- Job: the removable lower part of a drone's sample box, carried into the lab by hand and wiped clean.
- Datum: the rim, z = 0, depths downwards.
- Lid above: a lip of 255.2 x 217.2 mm with 7.6 mm corners reaches 5.9 mm into the tub. A foam gasket round it, 3.2 mm wide, lands on the rim.
- Contents: a jar 116 mm across and 118 tall on 10 mm of foam, with foam along the walls; 1.1 kg in all.
- Latches: one on the middle of each short wall, with screws at depths of 20.6 and 38.6 mm, into pads bonded inside.
- Ground: 161.6 mm below the rim.
- Load: 13 g when the parachutes open, about 95 N a latch. Under parachute the landing gear's feet touch the ground first, 23 mm below the tub.
- 40 a year.

A smooth, light tray at forty a year suits vacuum forming: one simple tool and no seams to clean. ABS sheet is tough and wipes down well.

The rim is 260 x 222 mm, so the 1.6 mm wall stands under the gasket and clears the lid's lip by at least 0.7 mm. The depth is 138.6 mm: jar, foam and floor take about 130, and 23 mm stays free below.

The sheet is drawn over a raised tool, which keeps the bottom corners thick. One degree of draft lets it come off; 10 mm corners and a 7 mm bottom edge keep the sheet from thinning there.

Two 3.4 mm holes in each short wall are drilled in a jig. At 95 N the screws bear on the wall with about 10 MPa, and the bonded pads share that. How tub and jar stand a parachute landing has to be tested.

CAD program (FreeCAD, mm):

```python
"""Box tub. Here z = 0 is the ground and z runs up; the rim, the brief's datum, is at z = 161.6."""

import math

import FreeCAD as App
import Part
from FreeCAD import Vector

M3_CLEAR = 3.4
BOX_L = 260
BOX_W = 222
BOX_CORNER = 10
BOX_WALL = 1.6
BOX_Z = 23
TUB_TOP = 161.6
TUB_FILLET = 7
TUB_DRAFT = 1  # the walls lean in towards the bottom
LATCH_Z, TUB_SWELL = 151, 0.3  # TUB_SWELL: the formed wall's free side stands up to so much proud, and the latches with it
LATCH_HOLES = (-10, -28)
TUB_LEAN = math.tan(math.radians(TUB_DRAFT))


def box_plan(inset, z):
    x, y = BOX_L / 2 - inset, BOX_W / 2 - inset
    r = BOX_CORNER - inset
    up = Vector(0, 0, 1)
    return Part.Wire([
        Part.makeLine(Vector(x, -y + r, z), Vector(x, y - r, z)),
        Part.makeCircle(r, Vector(x - r, y - r, z), up, 0, 90),
        Part.makeLine(Vector(x - r, y, z), Vector(-x + r, y, z)),
        Part.makeCircle(r, Vector(-x + r, y - r, z), up, 90, 180),
        Part.makeLine(Vector(-x, y - r, z), Vector(-x, -y + r, z)),
        Part.makeCircle(r, Vector(-x + r, -y + r, z), up, 180, 270),
        Part.makeLine(Vector(-x + r, -y, z), Vector(x - r, -y, z)),
        Part.makeCircle(r, Vector(x - r, -y + r, z), up, 270, 360),
    ])


def on_end_wall(z, lean):
    """Frames on the box's two end walls, with x up the wall and z out of it."""
    wall = App.Placement(
        Vector(-BOX_L / 2 + (TUB_TOP - z) * lean, 0, z),
        App.Rotation(Vector(-lean, 0, 1), Vector(0, 1, 0), Vector(-1, 0, -lean), "ZXY"),
    )
    proud = App.Placement(Vector(0, 0, TUB_SWELL), App.Rotation())
    return [App.Placement(Vector(), App.Rotation(Vector(0, 0, 1), a)) * wall * proud for a in (0, 180)]


LATCHES = on_end_wall(LATCH_Z, TUB_LEAN)
LATCH_SCREWS = [place * App.Placement(Vector(x, 0, 0), App.Rotation()) for place in LATCHES for x in LATCH_HOLES]


def basin(inset):
    """The tub's solid form, so far inside its outer face."""
    low = BOX_Z + inset
    bottom = box_plan(inset + (TUB_TOP - low) * TUB_LEAN, low)
    form = Part.makeLoft([bottom, box_plan(inset, TUB_TOP)], True, True)
    return form.makeFillet(TUB_FILLET - inset, [e for e in form.Edges if e.CenterOfMass.z < low + 0.01])


tub = basin(0).cut(basin(BOX_WALL))
for place in LATCH_SCREWS:
    hole = Part.makeCylinder(M3_CLEAR / 2, 4 * BOX_WALL, Vector(0, 0, -2 * BOX_WALL))
    tub = tub.cut(hole.transformed(place.toMatrix()))

result = tub
Part.show(result)
```
